Front plate for a robot's tool module, against which exchangeable vises are drawn. Origin on the module's axis, x along the stud line.

The vise's end face covers x ±40, y −28 to 20. Two 13.9 mm studs stand on it at x ±31, necked from 5.5 mm beyond the face; their pitch varies a little from vise to vise. A lock slide pulls them in with 4 kN and presses back on the plate from behind, 6.0 mm behind the vise's face. Its pocket in the module spans x −55 to 58, y ±15.2, and must be covered.

Clamping sends 120 N m about the axis through the studs. A 20.8 mm drive socket passes through the middle. A 12 mm inductive sensor at x −36, y −23 looks at the vise from 1 mm below the surface.

The module is 124 × 100 mm, with M5 threads at x ±48, y ±26 and 5 mm dowels at (−36, 25) and (36, −25). Chips and coolant; vises change daily. 150 a year.

Every vise change rubs this face, and the lock slide rubs its back, so I use 42CrMo4, milled from plate, hardened along the stud line and ground on both faces. The thickness is the 6 mm between slide and vise.

One stud enters a 14 mm round bore, which centres the vise. The other enters a slot 14 wide and 17 long, pointing at the first: it takes up the pitch but still stops rotation. 120 N m over 62 mm is 1.9 kN a stud, or 25 MPa on average in the bore, on 13.9 × 5.5 mm. The slot's flank is flat, so the stud bears there on a line, with a Hertzian pressure of about 1,360 MPa. At 50 HRC the flank yields only above some 2,500 MPa, so the hardening must reach that hardness on the slot's flanks too.

The outline is 122 × 66 mm with 8 mm corners, enough to close the slide's pocket and stay inside the module. The four screws sit at x ±48, so their heads stand clear of the vise and need no sinking into a thin plate.

The socket has a 22 mm hole. The sensor has 15 mm, to keep steel away from its rim. Two dowels hold the plate's place when it is renewed.

The part in FreeCAD (millimetres):

```python
"""Coupling plate. z counts from the arm's flange: the plate's back lies at 198, its face at 204. The hard face that the vise is drawn against. One stud is centred in the bore, and the slot takes up their pitch."""

import FreeCAD as App
import Part
from FreeCAD import Vector

Z, ORIGIN = Vector(0, 0, 1), Vector(0, 0, 0)


def grid_of(xs, ys, zs):
    return [Vector(x, y, z) for x in xs for y in ys for z in zs]


def both(size, about=0):
    return about - size, about + size


CLEARANCE = {3: 3.4, 4: 4.5, 5: 5.5, 6: 6.6, 8: 9, 10: 11, 12: 13.5, 16: 18}
PLATE_T = 6
MODULE = (124, 100)
MODULE_FACE = 204
HOUSING_TOP = MODULE_FACE - PLATE_T
SOCKET_HEX = 21
STUDS = grid_of(both(31), [0], [0])
STUD_D = 14
COUPLING_BOLTS = grid_of(both(48), both(26), [HOUSING_TOP])
COUPLING_DOWELS = [Vector(-36, 25, HOUSING_TOP), Vector(36, -25, HOUSING_TOP)]
PRESENCE_AT = Vector(-36, -23, MODULE_FACE - 1)


def prism(span, xs, ys, radius):
    """An upright block with rounded corners."""
    x0, x1 = xs[0] + radius, xs[1] - radius
    y0, y1 = ys[0] + radius, ys[1] - radius
    arcs = [
        Part.makeCircle(radius, Vector(x0, y0, span[0]), Z, 180, 270),
        Part.makeCircle(radius, Vector(x1, y0, span[0]), Z, 270, 360),
        Part.makeCircle(radius, Vector(x1, y1, span[0]), Z, 0, 90),
        Part.makeCircle(radius, Vector(x0, y1, span[0]), Z, 90, 180),
    ]
    edges = []
    for arc, following in zip(arcs, arcs[1:] + arcs[:1]):
        start = arc.valueAt(arc.LastParameter)
        end = following.valueAt(following.FirstParameter)
        edges += [arc, Part.makeLine(start, end)]
    return Part.Face(Part.Wire(edges)).extrude(Z * (span[1] - span[0]))


def holes(points, d, span):
    return [Part.makeCylinder(d / 2, span[1] - span[0], p + Z * span[0]) for p in points]


def slotted(xs, width, span):
    """A slot along x between two centres."""
    return prism(span, (xs[0] - width / 2, xs[1] + width / 2), both(width / 2), width / 2 - 0.01)


span = (HOUSING_TOP, MODULE_FACE)
part = prism(span, both(MODULE[0] / 2 - 1), both(33), 8)

cuts = holes(STUDS[:1], STUD_D, span)
cuts.append(slotted(both(1.5, STUDS[1].x), STUD_D, span))
cuts += holes([ORIGIN], SOCKET_HEX + 1, span)
cuts += holes([PRESENCE_AT], 15, (-PLATE_T, 1))
cuts += holes(COUPLING_BOLTS, CLEARANCE[5], (0, PLATE_T))
cuts += holes(COUPLING_DOWELS, 5.02, (0, PLATE_T))

result = part.cut(cuts)
Part.show(result)
```
